- Holds a small swivel castor that keeps a laden transport robot from tipping. The castor normally hangs just clear of the ground.
- Datum: the castor's stem axis; heights from the ground.
- Castor: M12 stem, 25 long, pointing up. A removable 2.5 mm shim, 24 across, lies on its shoulder; the shim's top is at height 67.5.
- The castor's wheels trail the stem by 14. It sweeps a radius of 40 and passes through an 84 mm opening in the frame's floor, which runs on through the bend and up the side wall to height 52.
- Frame: floor's upper face at height 35; side wall's inner face 23 outboard of the stem. A bend of 5 mm inside radius joins them.
- Inboard, below height 75, a drive unit swings to within 26 of the stem.
- Load: 1.4 kN upwards, in a bend with goods to one side.
- Wet floors, splashing wheels.
- 240 pieces a year.

The load comes up through the middle of an opening, so the part is a bridge: a strip of 5 mm stainless 304 with two bends, welded to the floor on both sides and to the side wall. Its legs stand 84 apart inside, which clears the castor's 80 mm sweep. The underside of the top lies at 67.5, where the shim meets it.

The strip is 44 wide. It touches the wall 23 outboard and ends 21 inboard, 5 mm short of the swinging drive.

Taken as a simple beam with the load spread over the shim, the top sees 1.4 kN × (84/4 − 24/8) = 25 N·m. Beside the 12.5 mm stem hole, 31.5 × 5²/6 = 131 mm³ remain, so the stress is about 190 MPa, just below the yield point of 304. The welded legs and wall lower that. The wheels trail the stem by 14, which throws two thirds of the load on one leg: at the shim's edge that makes 0.93 kN × 30 = 28 N·m, but there the full width of 44 keeps the stress near 150 MPa. The worst place is 3 mm off the stem's axis, on the side of that leg: with the load and its tilt spread over the shim, the simple beam still sees about 28 N·m there, and the hole leaves 33 mm of width, or 33 × 5²/6 = 138 mm³. That makes about 200 MPa, still below yield but with little to spare.

The outer corners of the feet are cut off by 5 mm to clear the frame's bend. Laser and press brake make it without special tools.

CAD program (CadQuery, mm):

```python
"""Support bracket."""

import cadquery as cq

CLEAR = {3: 3.4, 4: 4.5, 5: 5.5, 6: 6.6, 8: 9, 10: 11, 12: 12.5}  # clearance holes
BELLY, TUB_T = 30, 5  # floor clearance; sheet of the tub, which is the frame's floor and side walls, and of this part
FLOOR = BELLY + TUB_T
TUB_Y = 250
SUPPORT_Y = 222
SUPPORT_GAP = 5
SUPPORT_H = 60
SUPPORT_SHIM, SUPPORT_WELL, SUPPORT_BRACKET_W = (13, 24, 2.5), 84, 44
SUPPORT_Z = SUPPORT_GAP + SUPPORT_H + SUPPORT_SHIM[2]
BEND_R = 6.5  # inside radius


def block(width, top, r):
    """A block from the floor up to top, as deep as the bracket, with its upper edges rounded."""
    return (
        cq.Workplane("XY", origin=(0, wall - SUPPORT_BRACKET_W, FLOOR))
        .box(width, SUPPORT_BRACKET_W, top - FLOOR, centered=(True, False, False))
        .edges("|Y and >Z")
        .fillet(r)
    )


wall = TUB_Y - TUB_T - SUPPORT_Y
bracket = block(SUPPORT_WELL + 2 * TUB_T, SUPPORT_Z + TUB_T, BEND_R + TUB_T).cut(block(SUPPORT_WELL, SUPPORT_Z, BEND_R))
bracket = bracket.faces("<Z").edges(">Y").chamfer(5)  # room for the tub's bend
bracket = bracket.faces(">Z").workplane(origin=(0, 0, SUPPORT_Z)).hole(CLEAR[12])

result = bracket
```
